A piston in our rodless cylinder has two plastic ends, one each side of a metal fork that takes the thrust out sideways. Something must line the ends up and carry their load to the fork.

All positions are along the bore from the fork's middle. Two spring pins of 5 mm cross the bore's axis at ±28 mm, through fork, plastic and your part. The plastic round it is 16.7 mm across and will be bored to suit you. A hollow in each end starts at ±50 mm and must stay closed.

Each end runs in the bore on a skirt centred at ±56 mm and may push sideways there, square to the pins, with 660 N. The air pushes along the axis with 643 N from either side. -10 to 80 °C, 800 a year.

Bending settles the diameter. The skirt's 660 N acts 28 mm outside the pin, which makes 18.5 N m. A plain bar of 12 mm with a 5 mm cross hole has a section modulus of about 148 mm³, so it sees 125 MPa, about half the yield of 6061-T6. That leaves 2.3 mm of plastic on each side.

It is turned to 11.97 mm, for a close fit in a 12 mm reamed bore, and is 94 mm long. Its ends therefore stop at ±47 mm, with 3 mm of plastic before each hollow.

The thrust enters through those ends: 643 N over 88 mm² is 7.3 MPa, which the plastic bears. Chamfers of 0.7 mm help it into the bores. Two 5 mm cross holes take the pins.

The model, in CadQuery:

```python
"""Piston axle. Its ends bottom in the two piston ends, inside their skirts."""

import cadquery as cq

AXLE_D, AXLE_HALF, AXLE_CHAMFER = 11.97, 47, 0.7
PIN_D = 5
PIN_X = 28

axle = (
    cq.Workplane("YZ")
    .cylinder(2 * AXLE_HALF, AXLE_D / 2)
    .edges("%CIRCLE")
    .chamfer(AXLE_CHAMFER)
)
pins = (
    cq.Workplane("XZ")
    .pushPoints([(-PIN_X, 0), (PIN_X, 0)])
    .circle(PIN_D / 2)
    .extrude(AXLE_D, both=True)
)

result = axle.cut(pins)
```
